- Keeps a toothed belt from running off a small motor pulley; one on each side, so 600 a year.
- The pulley's seats are 15.24 mm h8, 1.5 mm long at one end and 2 mm at the other. Each ends at the toothed part, 18.3 mm across and 16 mm wide.
- The belt is 15 mm wide, and its back runs at 20.3 mm diameter.
- At the shaft's free end, the housing's floor is 2.5 mm from the toothed part. The wall is 19 mm from the shaft, which may be shifted 3 mm towards it.
- The belt rubs lightly against it at up to 3,600 rpm, in both directions. Nothing else keeps it on the pulley.

Belt edges rub here, so I use steel: free-cutting bar, turned, bored and parted off in one chucking, then blackened.

The outside is 24 mm, which stands 1.9 mm above the belt's back and stays well inside the wall. At 1.5 mm thick, the flange at the free end clears the housing's floor by 1 mm.

The face towards the belt falls away by 0.5 mm from the tooth tips to the rim. A belt that wanders meets a slope and not a sharp edge.

Only the press fit holds it, so the bore is the one close size: 15.2 mm, +0 / -0.018. On the h8 seat this gives about 0.01 to 0.06 mm of interference. A small chamfer at the inner end of the bore clears the corner of the seat.

The model, in build123d:

```python
"""Pulley flange."""

import math
from build123d import *

BELT_PITCH = 5
BELT_CORD = 0.42
SMALL_TEETH, LARGE_TEETH = 12, 42
SMALL_D, LARGE_D = (BELT_PITCH * teeth / math.pi - 2 * BELT_CORD for teeth in (SMALL_TEETH, LARGE_TEETH))
RIM_BORE = 15.2
RIM_D = 24
RIM_T = 1.5
PULLEY_FLANGE = ([(RIM_D, 0), (RIM_D, RIM_T - 0.5), (SMALL_D + 0.5, RIM_T)], [(RIM_BORE, 0), (RIM_BORE, RIM_T, 0.3)])


def chamfered(points):
    """A closed outline of (diameter, z, chamfer) as plain (radius, z) corners."""
    corners, out = [Vector(p[0] / 2, p[1]) for p in points], []
    for k, (here, point) in enumerate(zip(corners, points)):
        neighbours = (corners[k - 1], corners[(k + 1) % len(points)])
        out += [here + (other - here).normalized() * point[2] for other in neighbours] if any(point[2:]) else [here]
    return [(p.X, p.Y) for p in out]


def half_section(outside, inside):
    inside = inside or [(0, outside[0][1]), (0, outside[-1][1])]
    with BuildSketch(Plane.XZ) as section:
        Polygon(*chamfered(outside + inside[::-1]), align=None)
    return section.sketch


def turned(outside, inside):
    with BuildPart() as piece:
        revolve(half_section(outside, inside), Axis.Z)
    return piece.part


result = turned(*PULLEY_FLANGE)
```
